Bracket for a 45° mirror where a horizontal tube meets a vertical rotation axis. Light arrives along the tube and leaves straight down; keep Ø25 clear below the mirror. Origin: that crossing; plus across is to the left, looking from it into the tube.

- Tube's face: 16.5 away; nose Ø35.46, 4 long. M3 screws 23.7 below centre (4 mm reach) and at ±16.5 across, 15 above (6 mm). Ø3 dowel, 2.8 proud, at +16.5 across, 14.5 below.
- Carrier: 35 wide, −13 to 47.5 along the slope (plus is down, away from the tube), back 11.5 behind the mirror's face; tilts ±1° both ways.
- Bushes Ø4.5 × 4.5 for the adjusting screws at (−3, +12), where the carrier pivots, and (41.5, ±12).
- Ø4 shoulder screws at (13, +4), (33, +4); Ø7 heads 7 behind the carrier, over Ø6.6 springs fitted at 4 mm, 8 N each.
- Room: 21.5 above centre; within Ø92 from 1.5 below centre upward.

−15 to +25 °C. Three a year.

The beam leaves downward, so the support has to come from the sides. Two cheeks, each 3 mm thick and 23 mm from the middle, tie a 6 mm ring plate to the sloping shelf and pass either side of the carrier. The bracket is 52 mm wide and reaches 19.25 mm above centre, inside the room given.

It is milled from one block of aluminium 6061-T6. The room between the cheeks is cut from the open lower side, with 5 mm blends.

The shelf is 4.5 mm thick, as long as the bushes, and stands 2 mm behind the carrier. At ±1° both ways the far corner moves (50.5 + 29.5) × tan 1° = 1.4 mm. Spring pockets 3.5 mm deep give the 4 mm fitted length.

The ring's lug would reach into the clear space below the mirror, so a 12.5 mm radius relief is cut into it. That leaves 4 mm for the lug screw's thread.

The model, in CadQuery:

```python
"""Inner bracket, drawn upside down about the brief's origin: +x points away from the tube, +y to plus across and +z down. On SLOPE, y runs the other way."""

from math import atan2, degrees, sqrt
import cadquery as cq

BEAM_R = 12.5  # kept clear for the 24 mm beam that leaves down the axis
SMALL_PIN = (3, 6)
SLIP, PRESS = 0.02, 0.02  # a dowel's loose hole or slot is so much over, its tight hole so much under
DOWEL_FLOAT = 0.6  # beside a pilot a dowel only clocks, in a radial slot that is so much longer than wide
LEAD = 0.5
TUBE_START = 16.5
END_HALF, END_HIGH, LUG_HIGH, LUG_HALVES = 20, 19.25, 28.5, (15, 7.2)
LUG_BLEND = 3.2
LUG_SCREW, CORNER_SCREWS = [(0, 23.7)], [(-16.5, -15), (16.5, -15)]
END_DOWEL, END_DOWEL_DEPTHS = (16.5, 14.5), (3.2, 3.3)  # in tube and bracket
RING_PLATE = 6
NOSE_R = 17.75
CARRIER_T = 4.5
CELL_GAP = 2
SHELF_T = 4.5
ADJUSTER_Y = 12
BUSH_D = 4.5
KEEPER_D = 4
KEEPER_HEAD = (7, 1.3)
KEEPER_PLAY = 0.3
POCKET_D, POCKET_DEEP = KEEPER_HEAD[0] + 2 * KEEPER_PLAY, 3.5
CHEEK_HALF, CHEEK_Z, CHEEK_BEVEL = 26, 10, 2
CHEEK_T, CHEEK_BLEND = 3, 5
CHEEK_BORE = 6.5

GLASS = 7  # the mirror's thickness
SHELF = GLASS + CARRIER_T + CELL_GAP
SHELF_BACK = SHELF + SHELF_T
SHELF_END = 46
FLANGE = -TUBE_START  # the tube's end, from the mirror's centre
FOLD_PAIR = 41.5
FOLD_PIVOT, FOLD_KEEPERS = (-3, -ADJUSTER_Y), [(x, -4) for x in (13, 33)]  # the pivot takes the top place, where the room above is short, so that both setting screws are in reach
ADJUSTERS = [FOLD_PIVOT, (FOLD_PAIR, ADJUSTER_Y), (FOLD_PAIR, -ADJUSTER_Y)]  # the pivot first, then the two that set the mirror
SLOPE = cq.Plane(origin=(0, 0, 0), xDir=(1, 0, 1), normal=(1, 0, -1))  # a cell in its bracket

ring_face = cq.Workplane("YZ", origin=(FLANGE, 0, 0))  # the bracket's face on the tube
shelf_face = cq.Workplane(SLOPE).workplane(offset=SHELF_BACK)


def end_plate():
    """The outline that the tube's flange and the bracket's ring share; the lug is up as drawn, and down in use."""
    side = [(END_HALF, -END_HIGH), (END_HALF, END_HIGH), (LUG_HALVES[0], END_HIGH), (LUG_HALVES[1], LUG_HIGH)]
    return (
        ring_face.polyline(side + [(-y, z) for y, z in reversed(side)])
        .close()
        .extrude(RING_PLATE + 1)
        .edges("|X")
        .filter(lambda e: abs(abs(e.Center().y) - LUG_HALVES[0]) < 0.1)
        .fillet(LUG_BLEND)
    )


def cheek_room():
    """The room between the inner bracket's cheeks, its ring and its shelf."""
    wall, slope, top = FLANGE + RING_PLATE, SHELF * sqrt(2), 2 * LUG_HIGH
    return (
        cq.Workplane("XZ")
        .polyline([(wall, wall - slope), (top + slope, top), (wall, top)])
        .close()
        .extrude(CHEEK_HALF - CHEEK_T, both=True)
        .edges()
        .fillet(CHEEK_BLEND)
    )


back = SHELF_BACK * sqrt(2)
bracket = (
    cq.Workplane("XZ")
    .polyline([(FLANGE, -END_HIGH), (back - END_HIGH, -END_HIGH), (back + CHEEK_Z, CHEEK_Z), (FLANGE, CHEEK_Z)])
    .close()
    .extrude(CHEEK_HALF, both=True)
    .edges("|X")
    .edges(">Z")
    .chamfer(CHEEK_BEVEL)
)
shelf = shelf_face.rect(SHELF_END, 2 * END_HALF, centered=(False, True)).extrude(-SHELF_T - 1)
beam = cq.Workplane("XY").circle(BEAM_R).extrude(LUG_HIGH)
bracket = bracket.union(end_plate()).union(shelf).cut(cheek_room()).cut(beam)

# ring holes
lead = cq.Solid.makeCone(NOSE_R + LEAD, NOSE_R, LEAD, cq.Vector(FLANGE, 0, 0), cq.Vector(1, 0, 0))
slot_w = SMALL_PIN[0] + SLIP
bracket = (
    bracket.copyWorkplane(ring_face)
    .circle(NOSE_R)
    .cutBlind(CHEEK_BORE)
    .cut(lead)
    .copyWorkplane(ring_face)
    .pushPoints(LUG_SCREW + CORNER_SCREWS)
    .circle(3 / 2)
    .cutBlind(CHEEK_BORE)
    .copyWorkplane(ring_face)
    .pushPoints([END_DOWEL])
    .slot2D(DOWEL_FLOAT + slot_w, slot_w, degrees(atan2(END_DOWEL[1], END_DOWEL[0])))
    .cutBlind(END_DOWEL_DEPTHS[1])
)

# shelf holes
bracket = (
    bracket.copyWorkplane(shelf_face)
    .pushPoints(ADJUSTERS)
    .hole(BUSH_D - PRESS, SHELF_T + 0.5)
    .copyWorkplane(shelf_face)
    .pushPoints(FOLD_KEEPERS)
    .cboreHole(KEEPER_D + 2 * KEEPER_PLAY, POCKET_D, POCKET_DEEP, SHELF_T)
)

result = bracket
```
